- Shows type, torque, current, voltage constant, resistance and date on a servo motor, to be read from one side at arm's length.
- Sits on a black painted aluminium barrel, 76.2 mm across and 234 long. Datum: the barrel's front end. Keep between 20 and 215 mm from it.
- The motor may be no more than 85 mm across over everything, and neighbouring motors stand close by.
- The barrel reaches about 120 °C at full load, in oil mist.
- No holes in the barrel: it is sealed, and its wall is only 2.6 mm thick.
- 1,000 a year, with data that changes from motor to motor.

With no holes allowed, the plate has to be glued, and it has to lie round a curve. Polyester film 0.2 mm thick with an adhesive back bends to the barrel by hand and adds almost nothing to the diameter. PET stays solid well above 120 °C; how long the adhesive lasts in hot oil mist is to be tested.

The plate is 63.5 mm along the barrel and 70 round it. Seventy millimetres take up 105° of the circumference, so nearly all of it can be read from one side. The corners are rounded to 3 mm, because a sharp corner is where a label starts to lift.

A steel-rule die cuts the outline. It is cheap enough for 1,000 a year, and the data is printed on each plate.

The model, in CadQuery:

```python
"""Nameplate. Lies on the barrel, centred on +x.

z runs along the barrel's axis to the rear; z = 0 is the plate's middle, 83.5 mm from the barrel's front end.
"""

import math
import cadquery as cq

BODY_D = 76.2
PLATE_L, PLATE_W, PLATE_T, PLATE_CORNER = 63.5, 70, 0.2, 3
AXIS_H = BODY_D / 2

sweep_angle = math.degrees(PLATE_W / (AXIS_H + PLATE_T / 2))
plate = (
    cq.Workplane("XZ")
    .center(AXIS_H + PLATE_T / 2, 0)
    .rect(PLATE_T, PLATE_L)
    .revolve(sweep_angle, (-(AXIS_H + PLATE_T / 2), 0, 0), (-(AXIS_H + PLATE_T / 2), 1, 0))
    .edges("#Z")
    .fillet(PLATE_CORNER)
    .rotate((0, 0, 0), (0, 0, 1), -sweep_angle / 2)
)

result = plate
```
